A servo inside a drone's tail turns the rudder above it through this upright link, ±25° either way, with up to 0.7 N m if the rudder jams. Heights are from the body's axis: a lever with a 4.03 mm bore sits at 27 to 39 mm and has an M3 set screw at 34 mm, a brass bush with a 4.1 mm bore is at 39.2 to 43 mm, a wooden rib with a 4.2 mm hole is at 93 to 96 mm, and the hollow plastic rudder starts at 96.7 mm and has room for a socket up to about 150 mm. Sixty a year are needed, for outdoor use, and neither end may slip.

The bores call for 4 mm, and the jam torque checks it: 16 × 700 / (π × 4³) = 56 MPa in the full section. At the flats, taking a 3.5 mm round as a safe bound, it is 83 MPa, well under the yield of 304 stainless, which also needs no coating outdoors. Over the 63 mm from set screw to rudder it twists about 1.3° at full torque.

The rod is 119 mm long, from the lever's lower face at 27 mm to 146 mm. Drawn bar already has the diameter, so it is only faced, chamfered 0.3 mm and given two flats, each 0.5 mm deep and on the same side.

The lower flat is 8 mm long and centred under the set screw, which leaves some room to adjust the lever's height. The upper one runs the last 50 mm, because the rudder is plastic and needs a long seat to take the torque. Between them the rod stays round where it turns in bush and rib.

CAD program (FreeCAD, mm):

```python
"""Rudder rod, drawn lying down: x runs up the rod from its lower end, which stands 27 mm above the body's axis."""

import FreeCAD as App
import Part
from FreeCAD import Vector

DECK_Z = 40
FIN_NOTCH = (96, 216)  # span of the control surface's cut-out
THIN_SERVO_LEVEL = 12  # middle of the arm
ARM_T = 2
ROD_D, ROD_FLAT, ROD_FLAT_L, SCREW_FLAT_L, ROD_CHAMFER = 4, 3.5, 50, 8, 0.3
LEVER_L = 12
LEVER_SCREW_Z = 5
RUDDER_LINK_Z = DECK_Z - THIN_SERVO_LEVEL
RUDDER_ROD_Z, RUDDER_LEVER_Z = RUDDER_LINK_Z - ARM_T / 2, RUDDER_LINK_Z + LEVER_L - ARM_T / 2
RUDDER_ROD_L = FIN_NOTCH[0] + ROD_FLAT_L - RUDDER_ROD_Z


def screw_flat(middle):
    return middle - SCREW_FLAT_L / 2, middle + SCREW_FLAT_L / 2


RUDDER_FLATS = [screw_flat(RUDDER_LEVER_Z - LEVER_SCREW_Z - RUDDER_ROD_Z), (RUDDER_ROD_L - ROD_FLAT_L, RUDDER_ROD_L)]
length = RUDDER_ROD_L
flats = RUDDER_FLATS

rod = Part.makeCylinder(ROD_D / 2, length, Vector(0, 0, 0), Vector(1, 0, 0))
rod = rod.makeChamfer(ROD_CHAMFER, [e for e in rod.Edges if isinstance(e.Curve, Part.Circle)])
for start, end in flats:
    rod = rod.cut(Part.makeBox(end - start, ROD_D, ROD_D, Vector(start, -ROD_D / 2, ROD_FLAT - ROD_D / 2)))

result = rod
Part.show(result)
```
